- Drives the rotor of a toy drone from its motor; four per craft, 800,000 a year.
- Motor shaft: 1.0 mm, knurled, 5 mm long from the motor's face.
- Mating gear: acetal crown gear, 36 teeth, module 0.3, 20° pressure angle, its axis square to the shaft and crossing it 8.3 mm from the motor's face. Its teeth lie 5.3 to 6.1 mm from its own axis; their tips are at least 1.11 mm and their roots 1.78 mm from the motor's axis.
- Ratio 4:1, with 0.06 mm of backlash shared between both gears.
- Torque 1.0 mN·m continuous, 1.3 at the controller's limit; about 28,000 rpm.
- Greased, not sealed, 0 to 40 °C.
- It must go on without careful setting along the shaft.

Nine teeth give the 4:1 ratio against 36. At module 0.3 the pitch radius is 1.35 mm, so the limit of 1.3 mN·m puts about 1 N on a tooth.

If one tooth takes it all at the tip, over the crown gear's 0.8 mm width and a root 0.39 mm thick, the stress is 6 x 1 x 0.68 / (0.8 x 0.39²), or about 34 MPa. PA6 carries that, and runs quietly and with little wear on acetal.

Profile shift thickens the teeth, which with so few would otherwise be weak at the root. The bore is 0.98 mm, a press fit on the knurl, with 0.5 mm of wall left under the teeth.

The pinion is 3.0 mm long, far more than the meshing width, so up to about 1 mm of error along the shaft does no harm.

Injection moulding forms teeth and bore in the same mould half, which keeps them concentric.

CAD program (CadQuery, mm):

```python
"""Pinion. The motor shaft's axis is z; the end at z = 0 faces the motor, 1.1 mm from the motor's face."""

from math import acos, cos, degrees, pi, radians, sin, tan
import cadquery as cq

MOTOR_SHAFT_D = 1.0
MODULE = 0.3
PINION_TEETH = 9
PRESSURE_ANGLE = 20
SHIFT = 0.2
BACKLASH = 0.06  # half off each wheel, with the rotor at rest on its lower bush, where the mesh is closest; 0.16 in flight
PINION_L = 3.0
PINION_TIP = 1.68
PINION_ROOT = 1.0
GRIP = 0.02  # interference of a seat on a knurl, drawn plain: its crests bite 0.1 to 0.2 more


def polar(centre, radius, angle):
    return centre[0] + radius * cos(radians(angle)), centre[1] + radius * sin(radians(angle))


def involute(angle):
    return tan(angle) - angle


PINION_PITCH = MODULE * PINION_TEETH / 2
PINION_BASE = PINION_PITCH * cos(radians(PRESSURE_ANGLE))


def pinion_half_tooth(radius):
    """Half the angle that a pinion tooth takes at that radius."""
    pressure = radians(PRESSURE_ANGLE)
    return (pi / 2 + 2 * SHIFT * tan(pressure)) / PINION_TEETH + involute(pressure) - involute(acos(min(PINION_BASE / radius, 1)))


def make_pinion():
    middle = (PINION_BASE + PINION_TIP) / 2

    def at(radius, way, tooth):
        return polar((0, 0), radius, tooth * 360 / PINION_TEETH + way * degrees(pinion_half_tooth(radius) - BACKLASH / 4 / PINION_PITCH))

    profile = cq.Workplane("XY").moveTo(*at(PINION_ROOT, -1, 0))
    for k in range(PINION_TEETH):
        if k > 0:
            profile = profile.lineTo(*at(PINION_ROOT, -1, k))
        profile = (
            profile.lineTo(*at(PINION_BASE, -1, k))
            .threePointArc(at(middle, -1, k), at(PINION_TIP, -1, k))
            .lineTo(*at(PINION_TIP, 1, k))
            .threePointArc(at(middle, 1, k), at(PINION_BASE, 1, k))
            .lineTo(*at(PINION_ROOT, 1, k))
        )
    return (
        profile.close()
        .moveTo(0, 0)
        .circle((MOTOR_SHAFT_D - GRIP) / 2)
        .extrude(PINION_L)
    )


result = make_pinion()
```
